Sixty a year of the bar that people and obstacles meet first, one at each end of a rail robot. Measure from its middle. Two sprung rods carry it at ±91 mm. Each ends in a flat tongue, 6 mm thick and 16 mm wide, that reaches 3.5 mm past the bar's centre line; an upright 4 mm pin, 20 mm long, joins them there. The rods slide in separately by up to 36 mm, so the bar must swing 11.4° either way on its pins, and one pin then shifts 3.6 mm along the bar relative to its rod.

The bar should cover the robot as far as the wheels' inner faces, at ±247 mm. It must not hurt a shin. Somebody will stand on its end one day: 400 N. Its ends must be closed. The surroundings are wet.

A shin asks for a round bar, and the foot on its end asks for a thick wall. I saw it from fluted 6063-T6 tube, 25 mm across with a 6 mm wall, and anodise it. It is 514 mm long, so it covers 257 mm to each side. Plugs go into the ends, but as drawn each has a 5 mm hole right through it; they must be made solid to close the bar.

The foot acts 166 mm outside the pin: 400 × 0.166 = 66 N m. With flutes, pin hole and slot taken out, the tube keeps about 1,080 mm³ there, which gives some 60 MPa.

On the side toward the robot, two slots 6.2 mm high let the tongues in. They are 32 mm long, twice the tongue's width, for the swing and the pin's shift. They stop at the centre line, so the front stays whole. They also let water in, which without an outlet would stand 3.4 mm deep in the bore, up to the slots' lower edge. So a 4 mm drain hole goes through the lower wall at the bar's middle, where the foot's moment has halved. I drill it before the bar is anodised. The pin holes are reamed 0.02 mm tight from below and end blind in the upper wall, so nothing shows from above and no pin can work through.

The part in CadQuery (millimetres):

```python
"""Bumper bar. x points at the robot, and y down."""

import cadquery as cq

SIDES = (-1, 1)
TIGHT = 0.02
BUMPER_Y = 91
BUMPER_D = 25
BUMPER_WALL = 6
BUMPER_HALF = 257
BUMPER_FLUTE = (5, 1.5)  # across, deep
BAR_SLOT = (32, 6.2)
BAR_PIN = (4, 20)
BAR_PIN_END = 8
BAR_DRAIN = 4


def holes(d, points, depth):
    top = cq.Workplane("XZ", origin=(0, BUMPER_D / 2, 0))
    return top.pushPoints(points).circle(d / 2).extrude(depth)


wide, deep = BUMPER_FLUTE
bar = (
    cq.Workplane("XY")
    .circle(BUMPER_D / 2)
    .circle(BUMPER_D / 2 - BUMPER_WALL)
    .extrude(BUMPER_HALF, both=True)
)
flutes = (
    cq.Workplane("XY")
    .polarArray((BUMPER_D + wide) / 2 - deep, 45, 360, 4)
    .circle(wide / 2)
    .extrude(BUMPER_HALF + 1, both=True)
)
slots = (
    cq.Workplane("YZ")
    .pushPoints([(0, s * BUMPER_Y) for s in SIDES])
    .slot2D(*BAR_SLOT, angle=90)
    .extrude(BUMPER_D / 2)
)
bar = bar.cut(flutes).cut(slots)
bar = bar.cut(holes(BAR_PIN[0] - TIGHT, [(0, s * BUMPER_Y) for s in SIDES], BUMPER_D / 2 + BAR_PIN_END + 1))
bar = bar.cut(holes(BAR_DRAIN, [(0, 0)], BUMPER_D / 2))  # lets out the water that enters by the slots

result = bar
```
